In a chain hoist, this roller keeps 6 x 18 mm load chain seated in the pockets of a 54 mm sheave. The roller's axis lies 39 mm from the sheave's. It turns in plain 8.0 mm holes in two 5 mm side plates, whose inner faces are 32 mm apart; covers close over the outer faces, so nothing may stand out there. Links pass alternately flat and upright. The flat ones are 20 mm wide and reach 26.7 mm from the sheave's axis at their ends; they must not climb out. The upright ones are 6 mm thick, run in the middle plane and reach 33.5 mm. The roller carries none of the hoist's load, only the push of links that ride up, but steel chain rubs on it in rain and dust. Each hoist has two, so 40,000 are needed a year.

Flat links need something to run against, and upright ones need room. Two rims of 20 mm diameter come to 29 mm from the sheave's axis, 2.3 mm outside the path of the flat links' ends. They lie 4 to 11 mm from the middle, over the links' straight sides. Between them an 8 mm wide groove goes down to 9.4 mm diameter and clears the upright links by 0.8 mm.

Roller and journals are one piece, so no separate axle is needed. The journals are 7.7 mm thick and end 0.3 mm inside the plates' outer faces. Shoulders leave 0.3 mm of end play on each side, and the rims taper down to them.

It is C45, headed in two blows. The groove is an undercut that the die can't form, so it is turned. The roller is hardened against the chain's rubbing, then zinc plated and baked, because hardened steel can turn brittle in the plating bath.

The model, in CadQuery:

```python
"""Guide roller."""

import cadquery as cq

PLATE_T = 5
GAP_Z = 16
PLATE_Z = GAP_Z + PLATE_T
ROLLER_HOLE = 8


def symmetric(half):
    """A turned outline that is alike at both ends, from its upper half, the end first."""
    return [(0, half[0][1]), *half, *((r, -z) for r, z in half[::-1]), (0, -half[0][1])]


ROLLER_R, ROLLER_WAIST, ROLLER_GROOVE, ROLLER_RIM = 10, 4.7, 8, 11
ROLLER_PROFILE = symmetric([(ROLLER_HOLE / 2 - 0.6, PLATE_Z - 0.3), (ROLLER_HOLE / 2 - 0.15, PLATE_Z - 0.8), (ROLLER_HOLE / 2 - 0.15, GAP_Z - 0.3),
                            (6, GAP_Z - 0.3), (ROLLER_R, ROLLER_RIM)])

# for the upright links
groove = (
    cq.Workplane("XY")
    .workplane(offset=-ROLLER_GROOVE / 2)
    .circle(1.5 * ROLLER_R)
    .circle(ROLLER_WAIST)
    .extrude(ROLLER_GROOVE)
)

roller = (
    cq.Workplane("XZ")
    .polyline(ROLLER_PROFILE)
    .close()
    .revolve(360, (0, 0, 0), (0, 1, 0))
    .cut(groove)
)

result = roller
```
